- Closes one end of a carriage that shakes flasks in a laboratory water bath: 25 mm to and fro, up to 200 times a minute.
- Datum: the roller track (height 0) and the middle of the carriage's width.
- Joins two upright side sheets, 1.5 mm thick, their outer faces 79.5 mm either side of the middle, from 39 to 222 mm up.
- Two axles with M4 threads stand on its inner face, 15 mm up, 83 mm left and 102 mm right. Each carries up to 31 N.
- A rack seat is clamped to the inner face by two M5 screws with 20 mm heads, one 28 mm above the other on the middle line. The upper one must hold anywhere from 59 to 119 mm up, with the height readable. It brings 23 N down and 28 N sideways.
- Water up to 100 °C; lifted out by hand.
- 2,000 a year.

This plate has to tie the side sheets together, carry two axles and hold the rack's seat at any height within 60 mm. All of that lies in one plane, so it is a flat laser-cut blank of 1.5 mm stainless 304, which stands hot water bare.

The foot runs 10 mm past each axle's centre and stays 5 mm above the track. Above it the plate narrows to 159 mm, flush with the outer faces of the side sheets, so the corner seams are open to the torch.

One upright slot, 5.3 mm wide, takes both M5 screws. The screws stand 28 mm apart and travel 60 mm, so with their own 5 mm the slot has to be about 93 mm long. Two screws in one slot also keep the seat from turning.

Seven small windows, 10 mm apart, mark the height. They start 12 mm from the middle, so the screw heads, 10 mm in radius, don't hide them. Outer corners are rounded to 1 mm for the hands.

CAD program (build123d, mm):

```python
"""Carriage end. Its y points up; the roller track lies at y = 65, the carriage's middle at x = 0."""

from build123d import *

T = 1.5
DECK_Z = 296
RIM_Z = DECK_Z + T
TANK_H = 234
FLOOR_Z = RIM_Z - TANK_H
CARRIAGE_W = 156
CARRIAGE_Z = 287
ROLLER_D = 30
AXLE_XS = (-83, 102)
AXLE_Z = FLOOR_Z + T + ROLLER_D / 2
RACK_Z = 164
RACK_DROP = 60
SEAT_SCREWS = (20, -8)
CUT = Mode.SUBTRACT


def both(*half):
    """A symmetric line from its right half."""
    return [*half, *[(-u, v) for u, v in reversed(half)]]


x, low, high = CARRIAGE_W / 2 + T, AXLE_Z - 10, AXLE_Z + 10
first, last, (upper, lower) = AXLE_XS[0] - 10, AXLE_XS[1] + 10, SEAT_SCREWS
with BuildPart() as end:
    with BuildSketch() as plate:  # feet, slot and height ticks
        Polygon((first, high), (first, low), (last, low), (last, high), *both((x, high + 14), (x, CARRIAGE_Z)), align=None)
        fillet(plate.vertices(), 1)
        with Locations(*[(u, AXLE_Z) for u in AXLE_XS]):
            Circle(4.5 / 2, mode=CUT)
        with Locations((0, RACK_Z + (upper + lower - RACK_DROP) / 2)):
            SlotOverall(RACK_DROP + upper - lower + 5.2, 5.3, rotation=90, mode=CUT)
        with Locations((16, RACK_Z + upper - RACK_DROP / 2)), GridLocations(0, RACK_DROP / 6, 1, 7):
            SlotOverall(8, 2, mode=CUT)
    extrude(amount=T)

result = end.part
```
